This shaft carries one rotor of a toy quadcopter. Heights are from the lower face of the lower bearing.

- Two ball bearings with 1.5 mm bores, 2 mm wide, start at 0 and 15.3. The shaft goes in from below, with its gear wheel already on it.
- Gear wheel: pressed on below the lower bearing, its hub ending at -0.2.
- Propeller adapter: pressed on above, from 17.5 up. A 1.4 mm screw crosses its axis at 25.6.
- Neither pressed part may slip at 9.7 mN m.
- Lift of 0.6 N pulls along the shaft, which turns at about 4,500 rpm flat out.
- Indoor use, no lubrication after assembly.
- Yearly need: 400,000.

Both pressed parts need a knurl to hold their torque, and a knurl raises the metal. One on the full diameter at the upper end would not pass the 1.5 mm bores. So the upper end is stepped down to 1.3 mm, and its knurl grows to only about 1.4 mm. The lower end never enters a bearing.

Plain ends would leave the 9.7 mN m to friction alone, which fades as the plastic hubs creep. So the shaft has two straight knurls, each with 20 grooves 0.1 mm deep: one from -3.0 to -0.5, raised to 1.58 mm, which stays inside the wheel's hub and clear of the bearing, and one from 18.5 to 23.5, raised to 1.4 mm.

The wheel's knurl is the shorter. In the wheel's 1.44 mm bore its ridges bite 0.07 mm deep, which gives 20 x 0.07 x 2.5 = 3.5 mm² of flank. At a radius of 0.75 mm the torque is 9.7 / 0.75 = 13 N, so the flanks press on the acetal with 3.7 MPa. It yields at about 60.

The rest is 1.48 mm, a sliding fit in the bearings. The step lies at 18.3, above the upper bearing. The knurl's grooves leave 1.2 mm of the thin end, and torsion there is 16 x 9.7 / (π x 1.2³) = 29 MPa, which is low for steel.

The shaft is 27 mm long. It starts at -3.2, for the wheel's hub, and ends at 23.8, about 1 mm below the cross screw.

At 400,000 a year turning would waste time and metal. Stainless wire is cut off and headed, and one blow sizes it, points it and extrudes the thin end. Both knurls are rolled on afterwards.

CAD program (CadQuery, mm):

```python
"""Rotor shaft, knurled at both ends, for the gear and the adapter; only the thinner end goes through the bearings.
The lower face of the lower bearing lies at z = 14.7."""

import cadquery as cq

SHAFT_D = 1.48
SHAFT_L = 27
SHAFT_Z = 11.5
SHAFT_CHAMFER = 0.2
SHAFT_END_D, SHAFT_STEP_Z = 1.3, 33  # the upper knurl raises this end to 1.4, which passes the bearings' 1.5 bores
KNURLS = ((11.7, 14.2, 1.58), (33.2, 38.2, 1.4))  # start, end and diameter over the ridges, in the gear and in the adapter
KNURL_GROOVES, KNURL_DEPTH = 20, 0.1


def shaft_profile():
    r, end, top = SHAFT_D / 2, SHAFT_END_D / 2, SHAFT_Z + SHAFT_L
    return [(0, SHAFT_Z), (r - SHAFT_CHAMFER, SHAFT_Z), (r, SHAFT_Z + SHAFT_CHAMFER), (r, SHAFT_STEP_Z - SHAFT_CHAMFER), (end, SHAFT_STEP_Z),
            (end, top - SHAFT_CHAMFER), (end - SHAFT_CHAMFER, top), (0, top)]


shaft = cq.Workplane("XZ").polyline(shaft_profile()).close().revolve(360, (0, 0, 0), (0, 1, 0))
for low, high, d in KNURLS:  # a raised band, then the grooves along it
    plane = cq.Workplane("XY", origin=(0, 0, low))
    band = plane.circle(d / 2).extrude(high - low)
    grooves = plane.polarArray(d / 2, 0, 360, KNURL_GROOVES).polygon(4, 2 * KNURL_DEPTH).extrude(high - low)
    shaft = shaft.union(band).cut(grooves)

result = shaft
```
